This washer presses a greased gear wheel against a hub in a slip clutch, and must turn with the 20 mm shaft while the wheel slips beneath it. The shaft has a keyway 4 mm wide with its floor at radius 8; the wheel's flat face begins at radius 15 and its opposite friction face ends at radius 20.5; a disc spring, 40 mm outside, bears on the washer's other side with 750 N, and 1.9 mm of shaft length is reserved between wheel and spring. Half of the clutch's 3.3 N m passes through it, and 6,000 are needed a year.

A flat ring with one tongue is all that this takes, so it is laser-cut from 1.9 mm steel sheet. Tumbling takes off the burrs that would score the wheel, and blackening protects it.

The outside is 41 mm, to match the other friction face, so both work at a mean radius of about 18 mm and share the torque evenly. The disc spring's rim then bears directly over the wheel's face, and the washer is squeezed rather than bent.

The 20.3 mm bore slides freely along the shaft, so the full spring force reaches the wheel. The tongue is 3.8 mm wide and reaches in to radius 8.7, which clears the keyway's floor by 0.7 mm. The shaft is round, so the keyway's walls end at √(10² − 2²) = 9.8 mm, and the tongue takes 1.65 N m / 9.25 mm = 178 N on 1.1 × 1.9 mm of flank, or 85 MPa: soft sheet bears that, so no hardening is needed.

The model, in FreeCAD:

```python
"""Clutch washer."""

import FreeCAD as App
import Part
from FreeCAD import Vector

SHAFT_D = 20
WHEEL_Z = 2.5
WHEEL_W = 5
CLUTCH_D = 41
CLUTCH_WASHER_T = 1.9
TONGUE_R = 8.7
KEY_W = 4
WHEEL_TOP = WHEEL_Z + WHEEL_W

base = Vector(0, 0, WHEEL_TOP)
disc = Part.makeCylinder(CLUTCH_D / 2, CLUTCH_WASHER_T, base)
bore = Part.makeCylinder(SHAFT_D / 2 + 0.15, CLUTCH_WASHER_T, base)
tongue = Part.makeBox(KEY_W, KEY_W - 0.2, CLUTCH_WASHER_T,
                      Vector(TONGUE_R, -(KEY_W - 0.2) / 2, WHEEL_TOP))
washer = disc.cut(bore).fuse(tongue).removeSplitter()

result = washer
Part.show(result)
```
